- Foot of the pedestal under a welding robot; it spreads the load from a steel column to the workshop floor.
- Above: a square tube, 250 mm outside, 6 mm wall, 12 mm outer corner radius, standing centrally.
- Below: concrete, with four M20 anchors on a 390 mm square about the same centre.
- Load: 281 kg of robot and pedestal, a tilting moment of 4.1 kN m in any direction, and a twist of 1.2 kN m about the column.
- The torch's accuracy depends on how little the pedestal leans.
- Dry workshop with grinding dust and spatter.
- 400 a year.

The worst tilt is over a corner, where one anchor takes 4.1/(2 × 0.276) = 7.4 kN.

A flat laser-cut plate of S235 does the job. It needs no machining, because neither the concrete nor the column's weld asks for a machined face. It is painted with the pedestal after welding.

At 460 mm square it leaves 35 mm from each anchor's centre to the edge, enough for an M20 washer. The anchors stand 70 mm outside the column's faces, so a socket reaches the nuts.

The plate is 20 mm thick. Across the column's corner the section is about 307 mm wide and the anchor pulls 104 mm away: 7,400 × 104/(307 × 20²/6) = 38 MPa. That is far below yield; the rest of the thickness is there for stiffness.

The holes are 22 mm, which gives the anchors 2 mm of play. The corners are rounded to 20 mm.

The model, in build123d:

```python
"""Floor plate."""

import math
from typing import NamedTuple
from build123d import *

X, Y, Z = Vector(1, 0, 0), Vector(0, 1, 0), Vector(0, 0, 1)
CUT = Mode.SUBTRACT
LEAD_IN = 0.5
PITCH = {3: 0.5, 4: 0.7, 5: 0.8, 6: 1, 8: 1.25, 10: 1.5, 12: 1.75, 14: 1.5, 16: 2, 32: 1.5}
GAUGE = 6
PLATE_T = 20
FLOOR_PLATE, ANCHOR_SQUARE, ANCHOR_D = 460, 390, 22


class Holes(NamedTuple):
    """Drilled holes that start at the points and run along way. Kinds: plain, through, tap, tap through, ream, ream through."""
    points: list
    way: Vector
    d: float
    depth: float
    kind: str = "through"


class Seat(NamedTuple):
    """A round, flat-bottomed bore or spot face. A fit has a lead-in; cored is the hole that the casting already has."""
    at: Vector
    way: Vector
    d: float
    depth: float
    fit: bool = False
    cored: float = 0


class Notch(NamedTuple):
    """A milled notch for the zero gauge. It is sunk along way, and its middle runs from at by run."""
    at: Vector
    way: Vector
    run: Vector
    depth: float


def facing(at, way):
    across = Y if abs(way.X) > 0.9 else X
    return Plane(origin=at, x_dir=across - way * across.dot(way), z_dir=way)


def corners(centre, way, u, v):
    return [facing(centre, way).from_local_coords((a * u / 2, b * v / 2)) for a, b in ((1, 1), (-1, 1), (-1, -1), (1, -1))]


def oblong(width, height, u=0, v=0):
    return [(u + a * width / 2, v + b * height / 2) for a, b in ((1, 1), (-1, 1), (-1, -1), (1, -1))]


def outline(points, plane=Plane.XY, radius=0):
    """A face through the points. Its corners take the radius, or the third number of their point."""
    turns = []
    for before, point, after in zip(points[-1:] + points[:-1], points, points[1:] + points[:1]):
        r, corner = point[2] if len(point) > 2 else radius, Vector(*point[:2])
        u, v = ((Vector(*p[:2]) - corner).normalized() for p in (before, after))
        half = math.acos(u.dot(v)) / 2
        turns.append([corner + u * (r / math.tan(half)), corner + (u + v).normalized() * (r / math.sin(half) - r), corner + v * (r / math.tan(half))] if r else [corner])
    edges = []
    for turn, following in zip(turns, turns[1:] + turns[:1]):
        if len(turn) > 1:
            edges.append(Edge.make_three_point_arc(*turn))
        if (following[0] - turn[-1]).length > 1e-6:
            edges.append(Edge.make_line(turn[-1], following[0]))
    return plane * Face(Wire(edges))


def pull(face, way, length, draft=0, mode=Mode.ADD):
    """Extrudes the face along way, narrowing by the draft."""
    return extrude(face if face.normal_at().dot(way) > 0 else -face, amount=length, taper=draft, mode=mode)


def spin(profile, at=Vector(), way=Z, mode=Mode.ADD):
    """Revolves (radius, height) points about way."""
    plane = facing(at, way)
    return revolve(outline(profile, Plane(at, plane.x_dir, -plane.y_dir)), Axis(at, way), mode=mode)


def tap_drill(d):
    return round(d - PITCH[d] + 0.01, 1)


def machine(features):
    """Cuts seats and notches into the part that is being built, and then all holes."""
    holes = []
    for f in features:
        if isinstance(f, Notch):
            r, end = GAUGE / 2, f.run.length + GAUGE / 2
            pull(outline([(-r, -r), (end, -r), (end, r), (-r, r)], Plane(f.at, f.run, f.way), r), f.way, f.depth, mode=CUT)
            continue
        r = f.d / 2
        if isinstance(f, Seat):
            mouth = [(r + LEAD_IN, 0), (r, LEAD_IN)] if f.fit else [(r, 0)]
            spin([(0, 0), *mouth, (r, f.depth), (0, f.depth)], f.at, f.way, CUT)
            continue
        end = [(r, f.depth), (0, f.depth + (0 if "through" in f.kind else 0.6 * r))]
        if f.kind == "tap":
            core, floor = tap_drill(f.d) / 2, f.depth + 3 * PITCH[f.d]
            end = [(r, f.depth), (core, f.depth), (core, floor), (0, floor + 0.6 * core)]
        hole = spin([(0, 0), (r, 0), *end], mode=Mode.PRIVATE)
        holes += [facing(p, f.way).location * hole for p in f.points]
    if holes:
        add(holes, mode=CUT)


def plate(face, thick, *features):
    with BuildPart() as piece:
        pull(face, Z, thick)
        machine(features)
    return piece.part


FLOOR_HOLES = [Holes(corners(Vector(), Z, ANCHOR_SQUARE, ANCHOR_SQUARE), Z, ANCHOR_D, PLATE_T)]

result = plate(outline(oblong(FLOOR_PLATE, FLOOR_PLATE), radius=20), PLATE_T, *FLOOR_HOLES)
```
